The output angle of our robot joint is read from a magnet ring, 29 x 44.5 x 1.2. Your piece carries that ring on the central cable tube. Stations are z, in mm from the mounting face, rearward positive.

The tube's seat is 21.49 across from z 63 to 75.5. It has two flats, 10.35 off the axis, at 0° and 90°, from z 69.5 to 75.5. The ring's front belongs at z 65, but it must be adjustable by 0.5 either way to lie level with a second ring, then locked.

In front, a nut on the fast shaft ends at z 62.6. Round the outside turns a recess of 47. A sensor board with a 28 bore lies from z 67.7 to 69.3, its chips 0.6 from the magnets. A bearing starts at z 78. The ring should wobble less than 0.1 mm. Load: practically none. Quantity: 400 a year.

Wobble and adjustment pull against each other, so the hub slides on a long, close bore: 21.5 across and 11.5 long, with 0.01 of play. Tilted as far as it can go, the ring's rim moves about 0.01 x 44.5 / 11 = 0.04 mm.

To get that length, a neck 27 across passes through the board's 28 bore with 0.5 of air all round. It ends at z 75, which leaves the travel free. Two M2.5 set screws at z 72, beyond the board, press on the tube's flats.

The magnet ring is bonded on a 28.96 seat, 1.0 high, against a flange 1.5 thick. The seat stays below the magnets' face, clear of the chips. The flange's front, at z 63.5, is 0.9 from the nut, or 0.4 at full travel.

Aluminium 6061-T6 leaves the field alone. Bore and magnet seat are turned in one chucking, so the ring runs true.

The part in OpenSCAD (millimetres):

```openscad
// Output encoder hub.

$fn = 96;

BOND = 0.04;  // bonded seats
LEAD_IN = 0.3;
MAGNET_Z = 65;
OUTPUT_TRACK = [29, 44.5];
HUB_LIP = 1;
OUTPUT_HUB_Z = 63.5;
OUTPUT_HUB_END_Z = 75;
OUTPUT_HUB_BORE = 21.5;
OUTPUT_HUB_NECK = 27;
SET_SCREWS = [0, 90];  // angles
SET_SCREW_Z = 72;
SET_M = 2.5;
eps = 0.01;

module half_section() {
    flange = OUTPUT_TRACK[1] / 2;
    seat = (OUTPUT_TRACK[0] - BOND) / 2;
    neck = OUTPUT_HUB_NECK / 2;
    bore = OUTPUT_HUB_BORE / 2;
    lip_z = MAGNET_Z + HUB_LIP;

    polygon([
        // outer contour
        [flange - LEAD_IN, OUTPUT_HUB_Z],
        [flange, OUTPUT_HUB_Z + LEAD_IN],
        [flange, MAGNET_Z],
        [seat, MAGNET_Z],
        [seat, lip_z - LEAD_IN],
        [seat - LEAD_IN, lip_z],
        [neck, lip_z],
        [neck, OUTPUT_HUB_END_Z - LEAD_IN],
        [neck - LEAD_IN, OUTPUT_HUB_END_Z],
        // inner contour
        [bore + LEAD_IN, OUTPUT_HUB_END_Z],
        [bore, OUTPUT_HUB_END_Z - LEAD_IN],
        [bore, OUTPUT_HUB_Z + LEAD_IN],
        [bore + LEAD_IN, OUTPUT_HUB_Z]
    ]);
}

// Radial holes through the neck, each from the bore outward.
module set_screw_holes() {
    depth = (OUTPUT_HUB_NECK - OUTPUT_HUB_BORE) / 2 + 1;
    for (angle = SET_SCREWS)
        rotate([0, 0, angle])
            translate([OUTPUT_HUB_NECK / 2 - depth, 0, SET_SCREW_Z])
                rotate([0, 90, 0])
                    cylinder(h = depth + eps, d = SET_M);
}

module hub() {
    difference() {
        rotate_extrude() half_section();
        set_screw_holes();
    }
}

hub();
```
